- Keeps a thin sensor lead away from a turning gear and stop lug in an arm's wrist. It carries no load.
- Datum: the housing's inner face; heights rise from it inside a 32 mm tube. A motor chassis begins at 13.1 mm.
- Stop lug: sweeps to 13.2 mm radius, from 5.7 to 6.9 mm.
- Gear: 14.6 mm across, up to 12.8 mm. Its pinion's round cap, 12 mm across at x = 9.8, comes down to 7.2 mm.
- Stop pin: 2.5 mm, at y = −13.2, up to 6.9 mm.
- Sensor board: on the +y side, to 15.3 mm radius, under 5 mm high with its plug.
- Its lead, 1.4 mm thick, must climb at the tube's wall near bearing 135°.
- Dry, some grease. 300 a year.
- It should stay put without screws.

Thin walls, openings on several sides and no load suit a print, and 300 a year would not repay a mould. PA12 powder needs no supports and stands grease.

The guard is a cup with a chimney. The cup's 27.4 mm bore clears the lug by 0.5 mm, and its 0.8 mm lid lies 0.5 mm above it. The chimney, 15.6 mm inside, surrounds the gear and ends 0.4 mm short of the chassis, which therefore keeps the guard in. A 13 mm opening in its side lets in the pinion's cap.

On the +y half the wall is cut away to 5.3 mm, over the board. The lead passes out there and climbs in a groove 1.4 mm deep; with the gap to the tube it has 1.6 mm. Behind the groove 0.7 mm of wall is left. A notch for the stop pin keeps the guard from turning.

A powder print of this size holds only about ±0.3 mm. With 0.2 mm of play across the tube and 0.2 mm under the chassis, a copy at the limit would be 0.1 mm too wide and 0.1 mm too tall. The guard is therefore 31.6 mm across and 12.7 mm high, which gives 0.4 mm of play each way. At the upper limit it is 31.9 mm across and 13.0 mm high and goes in without rubbing down, and with the gap to the tube the 1.4 mm lead still has 1.45 mm.

At the lower limit the chimney ends 0.7 mm short of the chassis, half the lead's thickness, so the lead can't slip in to the gear. Such a guard can also shift 0.35 mm in the tube. With its cup and chimney 0.15 mm tighter all round, that takes up the whole 0.5 mm beside the lug, and the 0.5 mm beside the gear: at worst both just meet the walls, and push the loose guard back.

The part in FreeCAD (millimetres):

```python
"""Lead guard. The housing's inner face, on which it stands, is at z = 18.5."""

import math
import FreeCAD as App
import Part
from FreeCAD import Vector


def sin(degrees):
    return math.sin(math.radians(degrees))


def cos(degrees):
    return math.cos(math.radians(degrees))


def polar(radius, degrees, centre=(0, 0)):
    return centre[0] + radius * cos(degrees), centre[1] + radius * sin(degrees)


def broken(section):
    """The section's corners as (radius, z), with its chamfers cut."""
    plain, corners = [(p[0] / 2, p[1]) for p in section], []
    for k, point in enumerate(section):
        here = plain[k]
        for other in (plain[k - 1], plain[(k + 1) % len(plain)]) if len(point) > 2 else ():
            share = point[2] / math.dist(here, other)
            corners.append(tuple(a + share * (b - a) for a, b in zip(here, other)))
        if len(point) == 2:
            corners.append(here)
    return corners


TUBE_D = 36
ARM_IN = 14
FLOOR_Z = -7.8
WHEEL_Z = (-2.1, 3.2)
RING_GEAR, MOTOR_GEAR = (0.4, 35, -0.25, 20), (0.4, 14, 0.25, 20)
MOTOR_CENTRES = RING_GEAR[0] * (RING_GEAR[1] + MOTOR_GEAR[1]) / 2
WRIST_MOUTH = 32.5
NOSE_MOUTH = 73
WEB_FACE = WRIST_MOUTH - ARM_IN
STOP_Z = WEB_FACE + WHEEL_Z[0] - FLOOR_Z
STOP_T = 1.2
STOP_REACH = 13.2
STOP_PIN, STOP_PIN_AT = (2.5, 12), (0, -13.2)
SMALL_MOTOR = (12, 45)
WRIST_MOTOR_Z = 33.6
MOTOR_WALL = 2
GUARD_D, GROOVE_DEPTH = 31.6, 1.4  # a print 0.3 mm over size still enters the 32 mm tube, and the groove takes the lead's whole thickness
CHASSIS_Z = (WRIST_MOTOR_Z - MOTOR_WALL, NOSE_MOUTH + ARM_IN)
GUARD_BORE, GUARD_CHIMNEY, GUARD_WALL, GUARD_LID, GUARD_TOP = 2 * STOP_REACH + 1, 15.6, 0.8, STOP_Z + STOP_T + 0.5, CHASSIS_Z[0] - 0.4  # a print 0.3 mm too tall still goes under the chassis
GUARD_ARCH, GUARD_GROOVE = STOP_Z - 0.4, (118, 152)  # the arch spans the encoder; the groove's bearings
LEAD_GUARD = [(GUARD_D, WEB_FACE), (GUARD_D, GUARD_LID + GUARD_WALL, 0.3), (GUARD_CHIMNEY + 2 * GUARD_WALL, GUARD_LID + GUARD_WALL), (GUARD_CHIMNEY + 2 * GUARD_WALL, GUARD_TOP),
              (GUARD_CHIMNEY, GUARD_TOP), (GUARD_CHIMNEY, GUARD_LID, 0.3), (GUARD_BORE, GUARD_LID), (GUARD_BORE, WEB_FACE)]


def prism(points, height):
    """A closed polygon extruded up along z."""
    return Part.Face(Part.makePolygon(points + points[:1])).extrude(Vector(0, 0, height))


def turned(section):
    """A section revolved about z."""
    points = [Vector(r, 0, z) for r, z in broken(section)]
    face = Part.Face(Part.makePolygon(points + points[:1]))
    return face.revolve(Vector(0, 0, 0), Vector(0, 0, 1), 360)


def bore(d, depth, x, y, top):
    return Part.makeCylinder(d / 2, depth, Vector(x, y, top - depth))


guard = turned(LEAD_GUARD)
guard = guard.cut(Part.makeBox(TUBE_D, TUBE_D, GUARD_ARCH, Vector(-TUBE_D / 2, 0, 0)))

height = GUARD_TOP - WEB_FACE
groove = prism([Vector(0, 0, WEB_FACE)] + [Vector(*polar(TUBE_D, bearing), WEB_FACE) for bearing in GUARD_GROOVE], height)
groove = groove.cut(Part.makeCylinder(GUARD_D / 2 - GROOVE_DEPTH, height, Vector(0, 0, WEB_FACE)))
guard = guard.cut(groove)

guard = guard.cut(bore(STOP_PIN[0] + 0.4, GUARD_LID - WEB_FACE, *STOP_PIN_AT, GUARD_LID))  # the stop pin keeps it from turning
guard = guard.cut(bore(SMALL_MOTOR[0] + 1, GUARD_TOP - STOP_Z - STOP_T, MOTOR_CENTRES, 0, GUARD_TOP))

result = guard.removeSplitter()
Part.show(result)
```
